- Cross bar that locks a folding arm. A spring pushes it along two slots onto a 10° taper on the arm's tail; fingers pull it back by up to 14 mm.
- Slots: 5 mm wide, one in each of two aluminium cheeks, 31 mm over their outer faces. The bar goes in sideways through them.
- Middle: a spring guide with a 5 mm cross hole slides over it and is fixed by a set screw.
- Ends: a knob on each, with an M3 thread 6 mm deep. Tightened knobs must not pinch the cheeks.
- Load: about 90 N from the weight of the arm and its motor, shared by two prongs close inside the cheeks, with sliding at every locking.
- Greased, but exposed to grit.
- Yearly need: 1,600.

The bar slides on a taper under load at every locking, with grit about, so the surface matters more than the strength. I turn it from 16MnCr5, case-harden it and grind the shank, then nickel-plate it. Stop-off paste keeps the case off the studs and their grooves, since the fine M3 thread would harden right through and turn brittle.

Ground to 4.93 mm and plated 0.005 mm thick, the shank measures 4.94 mm and has 0.06 mm of play in the 5 mm slots: free to slide, with little rattle. Bending is slight, since the prongs press close to the cheeks.

The shank is 31.4 mm long, 0.4 mm more than the width over the cheeks. The knobs tighten against its shoulders and leave 0.2 mm free on each side, so the bar still moves when they are tight.

Each end carries an M3 stud 5.5 mm long, which stays inside the knob's 6 mm of thread. Next to the shoulder a groove of 2.3 mm diameter, below the thread's core, lets the threading tool run out and the knob seat flat. The bar is the same at both ends, so it can't be fitted the wrong way round.

The model, in CadQuery:

```python
"""Lock bar."""

import cadquery as cq

M3 = 3
BASE_W = 31
LOCK_SLOT_W, LOCK_PLAY = 5, 0.06
BAR_D, BAR_L = LOCK_SLOT_W - LOCK_PLAY, BASE_W + 0.4
BAR_STUD_L, BAR_RELIEF_D, BAR_RELIEF_W, BAR_CHAMFER = 5.5, 2.3, 1.1, 0.4

shoulder, end = BAR_L / 2, BAR_L / 2 + BAR_STUD_L
half = [
    (BAR_D / 2, shoulder),
    (BAR_RELIEF_D / 2, shoulder),
    (BAR_RELIEF_D / 2, shoulder + BAR_RELIEF_W),
    (M3 / 2, shoulder + BAR_RELIEF_W),
    (M3 / 2, end - BAR_CHAMFER),
    (M3 / 2 - BAR_CHAMFER, end),
    (0, end),
]
bar = (
    cq.Workplane("XZ")
    .polyline([(r, -z) for r, z in reversed(half)] + half)
    .close()
    .revolve(360, (0, 0, 0), (0, 1, 0))
)

result = bar
```
